A lead screw runs a robot's telescopic arm in and out, and this gear, 40 a year, turns it from a pinion of 18 teeth, module 0.5 and 3.5 mm wide, whose axis is 25.75 mm away. Measured rearward from the screw's bearing, whose inner ring is 12.5 mm across, the pinion spans 4 to 7.5 mm, the 8 mm journal has a flat from 7.5 to 12.5, and an M8 thread for a nut starts at 12.5. Screw heads 22 mm from the axis reach 3.2 mm rearward, and at peak the screw takes 0.56 N·m and pulls forward with 400 N, which must pass from the nut to the inner ring.

The centre distance settles the teeth: 2 × 25.75 / 0.5 is 103, less 18 leaves 85. At a pitch radius of 21.25 mm, 0.56 N·m is only 26 N on a tooth, so plain C45 will do without hardening.

The gear also serves as the spacer between nut and bearing. A 12 mm collar, 4 long, touches only the inner ring and carries the 400 N at 6 MPa. It also holds the rim 0.8 mm clear of the screw heads. On the other side an 18 mm hub, 6 long, takes an M4 set screw that bears on the journal's flat. The whole is 13.5 mm long, so the nut clamps the gear before it runs out of thread.

It is turned and reamed in one piece, then hobbed.

The part in CadQuery (millimetres):

```python
"""Tail gear."""

import math
import cadquery as cq

EDGE = 0.5  # lead-in chamfer
FINE_BACKLASH = 0.05
FINE_MODULE = 0.5
FINE_FACE = 3.5
TAIL_TEETH = 85
TAIL_COLLAR_L = 4
TAIL_HUB_D = 18
TAIL_HUB_L = 6


def polar(radius, angle):
    return (radius * math.cos(math.radians(angle)), radius * math.sin(math.radians(angle)))


def teeth(plane, module, count, backlash):
    """The outline of an involute gear of 20 degrees, with a tooth on +x."""
    pitch, angle = module * count / 2, math.radians(20)
    base, tip, root = pitch * math.cos(angle), pitch + module, pitch - 1.25 * module

    def flank(r, side, turn):
        roll = math.acos(min(base / r, 1))
        half = math.pi / 2 / count - backlash / 2 / pitch + math.tan(angle) - angle - math.tan(roll) + roll
        return polar(r, turn + side * math.degrees(half))

    low = max(base, root)
    middle = (low + tip) / 2
    sketch = plane.moveTo(*flank(root, -1, 0))
    for k in range(count):
        turn, following = 360 * k / count, 360 * (k + 1) / count
        if low > root:
            sketch = sketch.lineTo(*flank(low, -1, turn))
        sketch = (
            sketch.threePointArc(flank(middle, -1, turn), flank(tip, -1, turn))
            .lineTo(*flank(tip, 1, turn))
            .threePointArc(flank(middle, 1, turn), flank(low, 1, turn))
        )
        if low > root:
            sketch = sketch.lineTo(*flank(root, 1, turn))
        if k < count - 1:
            sketch = sketch.lineTo(*flank(root, -1, following))
    return sketch.close()


GEAR_L = TAIL_COLLAR_L + FINE_FACE + TAIL_HUB_L

collar = cq.Workplane("XY").circle(12 / 2).extrude(TAIL_COLLAR_L)
hub = cq.Workplane("XY", origin=(0, 0, TAIL_COLLAR_L + FINE_FACE)).circle(TAIL_HUB_D / 2).extrude(TAIL_HUB_L)

part = (
    teeth(cq.Workplane("XY", origin=(0, 0, TAIL_COLLAR_L)), FINE_MODULE, TAIL_TEETH, FINE_BACKLASH)
    .extrude(FINE_FACE)
    .union(collar)
    .union(hub)
)

# A bored seat with its lead-in
part = part.cut(cq.Workplane("XY").circle(8 / 2).extrude(GEAR_L))
part = part.faces(">Z").edges(cq.selectors.RadiusNthSelector(0)).chamfer(EDGE)

part = part.cut(
    cq.Workplane("YZ", origin=(0, 0, GEAR_L - TAIL_HUB_L / 2)).circle(4 / 2).extrude(TAIL_HUB_D / 2)
)

result = part
```
